The top of a drone's battery needs a soft, splash-proof cover for one push button and four charge lamps, worked with gloves; 3,000 a year. The roof is 2.5 mm thick, and from a datum on its outer face (z = 0, y along the row, in mm) it has a 15 mm hole for the button at y = 22, 3.4 mm holes for the lamps at y = −26, −17, −8 and 1, and two more 3.4 mm holes at y = ±34 for holding the cover. Under it a circuit board lies at z = −9.4 with its lamps on it and a switch whose top is at −4.4 and which closes in 0.25 mm; a strap's fittings begin 14.5 mm to one side of the row.

One silicone moulding covers all seven holes, so there are no gaps between separate buttons and lenses. It is a sheet of 18 × 76 mm, 1 mm thick, which flexes easily over the 15 mm hole.

A raised 12 mm disc marks the button for a gloved finger. Beneath it a 4 mm plunger reaches to z = −4.1, so it stands 0.3 mm clear of the switch and can't hold it closed; 0.55 mm of travel works it. Four stems of 3.2 mm reach down to z = −7 and guide the lamps' light up to small raised dots. The pad is moulded in undyed, translucent silicone, because 8.5 mm of black silicone from a stem's end to its dot would let no useful light through, and the lamps couldn't be read. Whether enough light gets through, and whether a lit dot stands out from its neighbours in a translucent sheet, has to be tested.

Two studs with 4.2 mm barbs are pulled through the holes at the ends and snap under the roof, so the pad needs no screws. A plain barb 3 mm long would leave nothing to pull: it meets the hole's edge when its tip is only 1.7 mm into the 2.5 mm roof. So each barb runs out into a tail 2.5 mm thick and 15 mm long, of which 13 mm then hangs below the roof to be gripped. The tails reach to z = −19.7, so they are cut off at the barbs before the board goes in.

The studs alone wouldn't make the pad splash-proof. Their necks are just as long as the roof is thick, so they don't press the sheet down, and water could creep under its edge and through the holes to the board. So the edge is glued to the roof all round with neutral-cure silicone adhesive, in a band 1.5 mm wide, which is as far as the sheet overlaps the roof beside the button's hole. A film of 0.1 mm lifts the pad by as much, and the button then takes 0.65 mm of travel.

The part in CadQuery (millimetres):

```python
"""Keypad, moulded in undyed, translucent silicone. Its edge is glued to the roof all round."""

import math
import cadquery as cq

HEAD_WALL = 2.5
KEYPAD = (18, 76)
BUTTON_Y = 22
LAMP_Y = (-26, -17, -8, 1)
KEYPAD_STUD_Y = (-34, 34)
TAIL_D, TAIL_FROM, TAIL_TO = 2.5, -2.2, -17.2  # from the roof's underside
PLUNGER = 4.1


def tan(degrees):
    return math.tan(math.radians(degrees))


def pegs(points, d, start, end, draft):
    """Round bosses, d across at start and narrowing toward end by the draft angle."""
    length = abs(end - start)
    peg = cq.Solid.makeCone(d / 2, d / 2 - length * tan(draft), length, cq.Vector(0, 0, start), cq.Vector(0, 0, end - start))
    return cq.Workplane("XY").pushPoints(points).eachpoint(lambda loc: peg.moved(loc))


button = [(0, BUTTON_Y)]
lamps = [(0, y) for y in LAMP_Y]

pad = (
    cq.Workplane("XY")
    .placeSketch(cq.Sketch().rect(*KEYPAD).vertices().fillet(2))
    .extrude(1, taper=3)
    .union(pegs(button, 12, 1, 1.8, 20))
    .union(pegs(lamps, 3, 1, 1.5, 20))
    .union(pegs(button, 4, 0, -PLUNGER, 3))  # plunger
    .union(pegs(lamps, 3.2, 0, -7, 2))  # light guides
)

# pull-through barbs, with tails that are cut off once they are through
barb = (
    cq.Workplane("XZ")
    .polyline([(0, HEAD_WALL), (0, TAIL_TO), (TAIL_D / 2, TAIL_TO), (TAIL_D / 2, TAIL_FROM), (2.1, -0.4), (2.1, 0), (1.6, 0), (1.6, HEAD_WALL)])
    .close()
    .revolve(360, (0, 0), (0, 1))
)
for y in KEYPAD_STUD_Y:
    pad = pad.union(barb.translate((0, y, -HEAD_WALL)))

result = pad
```
